At the tip of a hollow push rod we need a piece that holds a tooling plate. Datum: the rod's end face, z outward.

The rod is 25 mm outside, bored 18.5 mm for 8 mm, then tapped M18 x 1 to a depth of 23 mm. An M3 set screw comes through its wall at z = -4. The tooling plate has a round seat of 25.5 mm whose floor is at z = 15, a 12.5 mm hole through a 7 mm web, and a well above it for a 2.5 mm washer and a thin M12 x 1.5 nut, 6 mm high. The plate's top face, at z = 37.5, must stay clear.

The nut is tightened to 30 N m, and the piece must be held against it. Thrust is 1,500 N both ways. During assembly a 25 mm plain bush slides over the piece. Yearly quantity 500, in a dusty hall.

Tightening loads this part more than the thrust does. At 30 N m an M12 thread pulls about 30 / (0.2 x 0.012) = 12.5 kN. The stud's relief, 9.8 mm across, has 75 mm², so it sees 166 N/mm². C45 carries that, and the joint stays closed under 1,500 N.

I turn it in one piece. The collar is 24.8 mm, so the plain bush passes over it, and 15 mm high to reach the plate's seat. Being round, it fits at whatever angle the thread stops. Two flats, 22 mm apart, take the spanner. The stud is 20 mm long and ends 2.5 mm below the plate's top.

Below the collar an 18.48 mm pilot centres the piece in the rod, followed by 10 mm of M18 x 1. A dimple in the pilot receives the set screw's cone. Zinc plating protects the exposed collar.

The part in build123d (millimetres):

```python
"""Rod end."""

from build123d import *

SLIP = 0.02  # a spigot is this much under its bore
EDGE = 0.5  # chamfer of edges and lead-ins
ROD_D = 25
LOCK_DROP = 4
END_THREAD_D = 18
END_PILOT_D = 18.5
PILOT_L, THREAD_L, RELIEF_W, RELIEF_DEPTH = 8, 12, 2, 0.8  # the joint with the push rod
DIMPLE_D = 2.5  # a set screw's seat, spotted through its tapped hole once the joint is tight
COLLAR_D, COLLAR_H, FLATS = ROD_D - 0.2, 15, 22
STUD_D = 12
STUD_L = 20
STUD_CHAMFER = 1
STUD_RELIEF_D, STUD_RELIEF_W = 9.8, 3
UP = (Align.CENTER, Align.CENTER, Align.MIN)
DOWN = (Align.CENTER, Align.CENTER, Align.MAX)


def on_front(distance, z, x=0):
    """A place at that distance in front of the axis, facing outward."""
    return Location((x, -distance, z), (90, 0, 0))


def dimple():
    """A 90 degree spot in a face at z = 0."""
    with BuildPart(mode=Mode.PRIVATE) as spot:
        Cone(0, DIMPLE_D / 2, DIMPLE_D / 2, align=DOWN)
    return spot.part


seat = dimple()
with BuildPart() as end:
    Cylinder(COLLAR_D / 2, COLLAR_H, align=UP)
    chamfer(end.edges().filter_by(GeomType.CIRCLE), EDGE)
    with Locations((0, FLATS), (0, -FLATS)):
        Box(ROD_D, FLATS, COLLAR_H, align=UP, mode=Mode.SUBTRACT)
    Cylinder(STUD_RELIEF_D / 2, COLLAR_H + STUD_RELIEF_W, align=UP)
    with Locations((0, 0, COLLAR_H + STUD_L)):
        Cylinder(STUD_D / 2, STUD_L - STUD_RELIEF_W, align=DOWN)
    chamfer(end.edges().group_by(Axis.Z)[-1], STUD_CHAMFER)
    Cylinder((END_PILOT_D - SLIP) / 2, PILOT_L - EDGE, align=DOWN)
    Cylinder(END_THREAD_D / 2 - RELIEF_DEPTH, PILOT_L + RELIEF_W, align=DOWN)
    with Locations((0, 0, -PILOT_L - RELIEF_W)):
        Cylinder(END_THREAD_D / 2, THREAD_L - RELIEF_W, align=DOWN)
    chamfer(end.edges().group_by(Axis.Z)[0], RELIEF_DEPTH)
    with Locations(on_front((END_PILOT_D - SLIP) / 2, -LOCK_DROP)):
        add(seat, mode=Mode.SUBTRACT)

result = end.part
```
